Across the nose of a camera cart, at knee height, the crew wants a bar to clamp lamps and small cameras to. Their clamps fit 48.3 mm round tube.

The bar lies level in two bought couplers, also for 48.3 mm. Each grips 50 mm of its length, and they are centred 98 mm either side of the cart's middle. Both ends hang free. The heaviest thing anyone will hang there is a 400 N camera, possibly right at one end, and the cart runs on rough ground, so double that for jolts. The front frame behind is 1,320 mm wide, and the bar with its end plugs must not stick out beyond it. More clamping length is welcome. It gets wet and muddy. We build two carts a year.

The clamps fix the outside at 48.3 mm, which leaves wall, length and material. I take 6061-T6 aluminium tube with a 4 mm wall, sawn to 1,190 mm. With a plug in each end it stays well inside the 1,320 mm frame, and each side has 472 mm free beyond its coupler.

With 400 N at the tip the bending moment at the coupler's edge is 400 × 0.472 = 189 N m. The section modulus is 5.7 cm³, so the stress is 33 MPa, or 66 MPa with the jolts doubled. This alloy yields at about 240 MPa, so the bar holds with room to spare. The tip sinks about 2 mm under the steady load.

There are no holes. The couplers hold by friction, so the bar can be shifted sideways, and nothing weakens it at the grips. Aluminium will not rust where clamps scratch it. Two square saw cuts, their burrs filed off inside and out, and a coat of paint are the whole job.

CAD program (OpenSCAD, mm):

```openscad
// Low bar, drawn upright: z runs along it from one end, and the cart's middle lies at z = 595.

$fn = 96;

TUBE_D = 48.3;
TUBE_WALL = 4;
LOW_BAR_L = 1190;
eps = 0.01;


module pipe(d, wall, length) {
    difference() {
        cylinder(d = d, h = length);
        translate([0, 0, -eps])
            cylinder(d = d - 2 * wall, h = length + 2 * eps);
    }
}


pipe(TUBE_D, TUBE_WALL, LOW_BAR_L);
```
